- Job: the white front half of the cover round a delivery robot's chassis. It holds the sensors and comes off forward, with the robot on its wheels.
- Datum: the robot's axis and the floor; angles from straight ahead, positive toward the robot's own left.
- It meets the rear half at ±90 degrees. Both continue the body's cone: radius 255 mm at z 20, narrowing by 1.5 degrees.
- Above: a cover sheet, underside at z 180, radius 251.3 mm, from which spills drip.
- Behind: a steel band of 250.5 mm radius, z 30 to 60, takes knocks. At 12 degrees it has a notch, 8 mm wide and open at the top, for the lead of the rubber strip.
- Fixing: three ABS lugs, bonded inside the skirt at 0 and ±65 degrees, sit on M5 bolts under the chassis floor. Their slots are open to the rear, so the skirt slides off the loosened bolts.
- Six ultrasonic sensors, 22 mm barrels with 26 mm rims, at z 97 and 4.3 degrees to each side of 0, 63 and -63 degrees.
- A rubber contact strip, 28 mm tall, is bonded on at z 45 over ±88 degrees. Its 2.5 mm lead enters at 12 degrees.
- The floor has 8 mm sills.
- 100 a year; there is no tooling money for a large mould.

A cone unrolls flat, and that decides the process. I rout the skirt from 3 mm ABS with all its holes, wrap it hot round a former and paint it white. A laser would melt the edges of ABS and give off poisonous fumes. The former is the only tool.

The wall fits the room. At z 60 the skirt's inner face lies about 0.45 mm outside the steel band, so a knock on the rubber strip soon reaches steel and does not have to be borne by the plastic.

The lower edge is at z 20, well above an 8 mm sill. The upper edge stops at 179.6, 0.4 mm under the cover sheet, so the skirt slides out forward and drips fall outside it. At each side it stops 0.1 mm short of the middle, half of a hairline seam.

The six sensor holes are 22.4 mm, square to the surface, and the sensors' rims hide their edges. A 6.4 mm hole behind the rubber strip passes its lead.

The model, in FreeCAD:

```python
"""Front skirt. The front looks toward -y; angles run from there toward +x, the robot's own left."""

import math
import FreeCAD as App
import Part
from FreeCAD import Vector

BASE_R = 255
TAPER = 1.5
SKIN = 3  # all covers cut from sheet
SKIRT_Z, SLOT_TOP = 20, 180
COVER_PLAY = 0.4
SKIRT_TOP = SLOT_TOP - COVER_PLAY
SKIRT_SEAM = 0.2  # the hairline between the skirt's halves
SNUG = 0.2
SONAR_HOLE = 22
SONAR_Z = 97
SONAR_HALF = 4.3
SONAR_SIDE = 63
BUMPER_Z = 45
BUMPER_LEAD = 12
BUMPER_HOLE = 6


def sin(a):
    return math.sin(math.radians(a))


def cos(a):
    return math.cos(math.radians(a))


def tan(a):
    return math.tan(math.radians(a))


def cone_r(z):
    """The radius of the body at height z."""
    return BASE_R - (z - SKIRT_Z) * tan(TAPER)


def on_cone(angle, z):
    """A point on the body's skin and the direction outward from it."""
    out = Vector(sin(angle) * cos(TAPER), -cos(angle) * cos(TAPER), sin(TAPER))
    return Vector(cone_r(z) * sin(angle), -cone_r(z) * cos(angle), z), out


SONAR_ANGLES = [pair + half for pair in (0, SONAR_SIDE, -SONAR_SIDE) for half in (-SONAR_HALF, SONAR_HALF)]


def cone_section(z0, z1, thickness=SKIN):
    """The section of a wall on the cone, with square edges."""
    inward = Vector(0, -cos(TAPER), -sin(TAPER)) * thickness
    a, b = Vector(0, cone_r(z0), z0), Vector(0, cone_r(z1), z1)
    return Part.Face(Part.makePolygon([a, a + inward, b + inward, b, a]))


skirt = cone_section(SKIRT_Z, SKIRT_TOP).revolve(Vector(0, 0, 0), Vector(0, 0, 1), 360)

# only the front half stays
rear = Part.makeBox(4 * BASE_R, 2 * BASE_R, 2 * SLOT_TOP, Vector(-2 * BASE_R, -SKIRT_SEAM / 2, 0))
skirt = skirt.cut(rear)

rounds = [*((a, SONAR_Z, SONAR_HOLE) for a in SONAR_ANGLES), (BUMPER_LEAD, BUMPER_Z, BUMPER_HOLE)]
for angle, z, d in rounds:
    point, out = on_cone(angle, z)
    skirt = skirt.cut(Part.makeCylinder(d / 2 + SNUG, 4 * SKIN, point - out * (2 * SKIN), out))

result = skirt
Part.show(result)
```
